- Forms the hub on which a wheel-carrying arm of a warehouse robot rocks, 4.5 degrees one way and 3 the other.
- The arm is a 10 mm steel plate. The hub is fixed in it for good.
- The hub lies between two chassis plates whose facing sides are 49 mm apart. Measured from the inner one, the arm occupies 6 to 16 mm.
- A 20 mm pin passes through both plates.
- Two bought bushes go into the hub, one from each end: 23 mm outside, 15 mm long, with a flange 30 mm across and 1.5 mm thick. They are a press fit.
- Leave 0.4 mm between each flange and its chassis plate.
- The arm's edge passes 25 mm from the pin's axis.
- Load: 1.2 kN standing, twice that over a floor joint.
- 3,000 a year.

Length follows from the gap: 49 less two flanges and two plays, 49 - 2 x (1.5 + 0.4) = 45.2 mm. The arm alone is 10 mm thick and could not hold two bushes, so the hub is a separate tube welded through it. S355 welds well to the arm.

The tube is 36 mm outside and, once reamed, 23 mm inside. The 6.5 mm wall leaves metal for the weld and still leaves 7 mm of arm outside the hole. Welding pulls the bore out of round, so it is reamed to H7 afterwards, which gives the bushes their press fit. A bore turned to 23 mm at once would leave the reamer no metal to true it with. It is therefore turned to 22.7 mm, and the reamer takes out 0.3 mm.

Even if one bush carried all 2.4 kN, it would see 2,400 / (15 x 20) = 8 MPa, which is low for a plain bush.

Turning from tube stock makes bore and outside in one clamping. Chamfers at both ends of the bore lead the bushes in. They are turned 0.65 mm deep and open to 24 mm, so that 0.5 mm is left after reaming.

The part in build123d (millimetres):

```python
"""Pivot tube. Z is the pin's axis; z = 0 is the tube's inner end, 1.9 mm from the inner chassis plate."""

from build123d import *

HALF_W = 288
T = 3
HEAVY = 8
CORE_Y = HALF_W - 64
HANGER_Y = (156, CORE_Y - T - HEAVY)
BUSH_D = 23
BORE_D = 22.7  # as turned; reamed to BUSH_D H7 after welding
BORE_LEAD = (BUSH_D + 1 - BORE_D) / 2  # chamfer of the turned bore; 0.5 is left after reaming
BUSH_FLANGE = 1.5
END_PLAY = 0.4
TUBE_D, TUBE_Y = 36, HANGER_Y[0] + HEAVY + END_PLAY + BUSH_FLANGE
TUBE_L = HANGER_Y[1] - END_PLAY - BUSH_FLANGE - TUBE_Y


def outline(points, r=0):
    """A polygon, its corners rounded by r."""
    clockwise = sum((b[0] - a[0]) * (b[1] + a[1]) for a, b in zip(points, [*points[1:], points[0]])) > 0
    with BuildSketch() as sketch:
        Polygon(*(points[::-1] if clockwise else points), align=None)
        if r:
            fillet(sketch.vertices(), r)
    return sketch.sketch


TUBE = [(BORE_D, BORE_LEAD), (BUSH_D + 1, 0), (TUBE_D - 1, 0), (TUBE_D, 0.5), (TUBE_D, TUBE_L - 0.5), (TUBE_D - 1, TUBE_L), (BUSH_D + 1, TUBE_L), (BORE_D, TUBE_L - BORE_LEAD)]
profile = TUBE

with BuildPart() as body:
    with BuildSketch(Plane.XZ):
        add(outline([(d / 2, z) for d, z in profile]))
    revolve(axis=Axis.Z)

result = body.part
```
